- Cools the power devices of a rack controller, in a fan's air stream of about 10 m³/h.
- Datum, mm: x from the partition's face, y behind the front panel's face, z above the chassis floor.
- Device face: upright, at x 33.5.
- M3 devices: seven transistors at z 26.5, y 164 to 254 in steps of 15; thermistor at y 186, z 46.5.
- M4 devices: brake resistor, 65 × 47, at y 44.5 and 79.5, z 8 and 45; rectifier at y 126, z 26.5; cut-out at y 103, z 45.
- Floor: M3 screws from below at x 30.5, y 34, 140 and 262.
- Air: enters from the partition side at y 210 to 270, z 8 to 50, and must leave at the front.
- Room: y 8 to 284, height 61. The front panel's back is at y 4, the rear panel's inner face at y 284.
- Heat: 61 W from the resistor while braking, besides the other devices' losses. The cut-out opens at 100 °C; room air reaches 40 °C.
- 400 a year.

Braking heat sets the size. Six fins leave five gaps, 27 mm deep and 259 mm long, whose walls give 5 × 2 × 0.027 × 0.259 = 0.070 m². At an assumed 20 W/m²K, 61 W lifts the sink by 61 / (20 × 0.070) = 44 K above the air in the gaps. That air, 10 m³/h, takes up about 3.1 W/K, so it warms by 61 / 3.1 = 20 K on its way, 10 K on average. In a room at 40 °C the sink reaches 40 + 10 + 44 = 94 °C, which leaves 6 K for the other losses. Whether it stays below 100 °C with them is to be tested.

The fins run along the air stream, so the sink is extruded in aluminium 6063-T6, which conducts heat well, then sawn, drilled and tapped. Fins taper from 3 to 2 mm at 10 mm pitch. The gaps are less than four times as deep as wide, which keeps the die's tongues sturdy.

The fin tips end 0.5 mm from the partition and the rear end 1 mm from the rear panel, so little air escapes. The front end stops 20 mm behind the front panel, where the air turns out.

The base is 53 mm high for the 47 mm resistor. Its 6 mm thickness gives the device screws their thread and leaves 1.5 mm beside the M3 threads in its lower edge.

CAD program (FreeCAD, mm):

```python
"""Heat sink.

The origin is on the device face, at the front end and mid-height:
x 33.5, y 24, z 26.5 from the brief's datum. The axes point the same way.
"""

import FreeCAD as App
import Part
from FreeCAD import Vector

CORE = {3: 2.5, 4: 3.3}


def grid(dx, dy, at=(0, 0)):
    return [(at[0] + i * dx / 2, at[1] + j * dy / 2) for i in (-1, 1) for j in (-1, 1)]


SINK_Y = 24
SINK_L = 259
SINK_BASE = 6
FINS, FIN_PITCH, FIN_L, FIN_ROOT, FIN_TIP = 6, 10, 27, 3, 2
SINK_H = (FINS - 1) * FIN_PITCH + FIN_ROOT
SINK_FEET, SINK_TAP, SINK_DRILL = (34, 140, 262), 8, 10
TRANSISTORS = [164 + 15 * i for i in range(7)]
BRIDGE_Y = 126
RESISTOR_Y = 62
RESISTOR_PITCH = (35, 37)
RESISTOR_HOLES = grid(*RESISTOR_PITCH, (RESISTOR_Y, 0))
THERMISTOR_AT = (186, 20)
CUT_OUT_AT = (103, 18.5)
SINK_THREADS = [(y, 0, 3) for y in TRANSISTORS] + [(y, h, 4) for y, h in (*RESISTOR_HOLES, (BRIDGE_Y, 0), CUT_OUT_AT)] + [(*THERMISTOR_AT, 3)]


def sink_section():
    points = [Vector(0, 0, -SINK_H / 2)]
    for i in range(FINS):
        z = (i - (FINS - 1) / 2) * FIN_PITCH
        points += [
            Vector(-SINK_BASE, 0, z - FIN_ROOT / 2),
            Vector(-SINK_BASE - FIN_L, 0, z - FIN_TIP / 2),
            Vector(-SINK_BASE - FIN_L, 0, z + FIN_TIP / 2),
            Vector(-SINK_BASE, 0, z + FIN_ROOT / 2),
        ]
    points.append(Vector(0, 0, SINK_H / 2))
    return Part.Face(Part.makePolygon(points + points[:1]))


sink = sink_section().extrude(Vector(0, SINK_L, 0))
# the long edges at the fins' roots and tips
sink = sink.makeFillet(0.8, [
    e for e in sink.Edges
    if abs(e.BoundBox.YLength - SINK_L) < 0.01 and abs(e.CenterOfMass.z) < SINK_H / 2 - 0.1
])

holes = []
for y, h, d in SINK_THREADS:
    holes.append(Part.makeCylinder(d / 2, SINK_BASE + 1, Vector(0, y - SINK_Y, h), Vector(-1, 0, 0)))
for y in SINK_FEET:
    foot = Vector(-SINK_BASE / 2, y - SINK_Y, -SINK_H / 2)
    holes.append(Part.makeCylinder(1.5, SINK_TAP, foot))
    holes.append(Part.makeCylinder(CORE[3] / 2, SINK_DRILL, foot))
for hole in holes:
    sink = sink.cut(hole)

result = sink
Part.show(result)
```
